- A loose valve for a suction pool cleaner. It rocks by itself and shuts two ports in turn, and must never stay on either.
- It pivots in a round cradle of 6 mm radius; take the cradle's centre as datum.
- Two flat seats diverge from the cradle, 20° each side of the centre line. Each has an oval port 62 mm long and 23 mm wide, its middle 51 mm along the seat.
- Side walls: 58 mm apart at the cradle, 60 mm at the open end.
- Fixed prongs stand 97 mm from the datum; stay inside that radius.
- Up to 0.3 bar across a shut port; roughly 35 million blows a year in chlorinated, sandy water.
- The incoming stream strikes the open end and has to set it moving.
- Yearly need: 20,000.

I make it a wedge of 24° spread, so between seats 40° apart it swings 16°. A 5.7 mm nose radius rolls in the 6 mm cradle without a pin, which sand would wear. The length of 95 mm stays 2 mm short of the prongs, and the width of 56.6 mm leaves grit a way past the cheeks.

If the whole face sealed, suction could hold it shut. So only an oval rim, 64 by 22 mm inside and 2.5 mm thick, closes the port, and two notches in the end wall vent the rest of each face. At 0.3 bar the area inside the rim takes 33 N (0.03 × π × 32 × 11).

Hard polyether TPU takes blows and grit and resists water. For moulding I pocket both faces, leaving 3 mm cheeks and a corrugated 2.5 mm web. Six dimples about 4 mm deep in the curved end give the stream something to push on.

The part in build123d (millimetres):

```python
"""Hammer. The flow valve, about its apex and pointing to -X

Only the oval rim seals round a port, and the rest of the shut face is vented. The suction of the running water on the
whole open face therefore outweighs that of the stopped tube, and the hammer can't stay on either seat."""

from math import cos, hypot, radians, sin, tan
from build123d import *

WALL = 2.5
DRAFT, BORE_DRAFT = tan(radians(1)), tan(radians(0.6))
CRADLE_R = 6
HAMMER_L, HAMMER_Y, HAMMER_SPREAD, HAMMER_CHEEK, HAMMER_END = 95, 28.3, 24, 3, 7
SEAL_X, SEAL, VENT_Y, VENT = -47.5, (32, 11), 16, (12, 2.5)  # the oval rim that shuts a port: its middle and half axes; the vents beside it
WAVE_PITCH, WAVE_H, DIMPLE_R, DIMPLE_DEPTH, DIMPLE_PITCH = 18, 3, 4.5, 5, (16, 20)


def outline(plane, points):
    """A polygon on a plane."""
    return plane * Face(Wire.make_polygon([(*p, 0) for p in points]))


def oblong(plane, width, height, radius=0, at=(0, 0)):
    """A rectangle on a plane, with rounded corners."""
    face = Face.make_rect(width, height)
    return plane * Pos(*at) * (face.fillet_2d(radius, face.vertices()) if radius else face)


def oval(plane, half_axes, at=(0, 0)):
    return plane * Pos(*at) * Face(Wire([Edge.make_ellipse(*half_axes)]))


def across(u):
    """The plane square to the X axis at x = u."""
    return Plane.YZ.offset(u)


def mirrored(points):
    """A half outline and its mirror image about the second axis."""
    return [*points, *((-a, b) for a, b in reversed(points) if a)]


def dimples(length=8):
    """Six dimples in the hammer's curved end, which help it start."""
    with BuildPart() as pins:
        with Locations(across(-HAMMER_L + DIMPLE_DEPTH - 0.5)):
            with GridLocations(*DIMPLE_PITCH, 3, 2):
                Cone(DIMPLE_R + length * 2 * DRAFT, DIMPLE_R, length, align=(Align.CENTER, Align.CENTER, Align.MAX))
    return pins.part


def beside_web(way):
    """The side view of the room on one side of the hammer's corrugated web."""
    waves = [(-k * WAVE_PITCH / 2, WAVE_H / 2 * (-1) ** k * (k > 1) + way * WALL / 2) for k in range(11)]
    room = outline(Plane.XZ, [*waves, (waves[-1][0], way * 40), (0, way * 40)])
    return room.fillet_2d(WAVE_PITCH / 2, room.vertices().sort_by(Axis.X)[2:-2])


half, nose, inside = radians(HAMMER_SPREAD / 2), CRADLE_R - 0.3, HAMMER_L - HAMMER_END
root, end = [(-s * cos(half) + (CRADLE_R - 0.02) * sin(half), s * sin(half) + (CRADLE_R - 0.02) * cos(half)) for s in (8, HAMMER_L)]
with BuildPart() as hammer:
    with BuildSketch(Plane.XZ):
        with BuildLine():
            Polyline((0, nose), root, end)
            mirror(about=Plane.XZ)
            ThreePointArc(end, (-hypot(*end), 0), (end[0], -end[1]))
            ThreePointArc((0, -nose), (nose, 0), (0, nose))
        make_face()
    extrude(amount=HAMMER_Y + 1, both=True)
    extrude(outline(Plane.YZ, mirrored([(HAMMER_Y - 30 * BORE_DRAFT, 30), (HAMMER_Y, 0), (HAMMER_Y - 30 * BORE_DRAFT, -30)])), 120, both=True, mode=Mode.INTERSECT)
    # Pockets in each face leave two cheeks, the curved end, the oval rim and a corrugated web
    for way in (1, -1):
        levels = [(Plane.XY.offset(way * z), less) for z, less in ((-3, 0.35), (30, 0))]
        with BuildPart(mode=Mode.SUBTRACT):
            loft([oblong(level, inside - 1 - 2 * less, 2 * (HAMMER_Y - HAMMER_CHEEK - less), 2, (-(inside + 1) / 2, 0)) for level, less in levels])
            loft([oval(level, [size + WALL - 0.3 + less for size in SEAL], (SEAL_X, 0)) for level, less in levels], mode=Mode.SUBTRACT)
            loft([oval(level, [size - less for size in SEAL], (SEAL_X, 0)) for level, less in levels])
            extrude(beside_web(way), HAMMER_Y, both=True, mode=Mode.INTERSECT)
        for y in (VENT_Y, -VENT_Y):
            extrude(oblong(Plane.XY.offset(way * (end[1] - VENT[1] - 1)), 2 * HAMMER_END, VENT[0], 0, (-HAMMER_L + 2, y)), 2 * VENT[1], dir=(0, 0, way), mode=Mode.SUBTRACT)
    add(dimples(), mode=Mode.SUBTRACT)

result = hammer.part
```
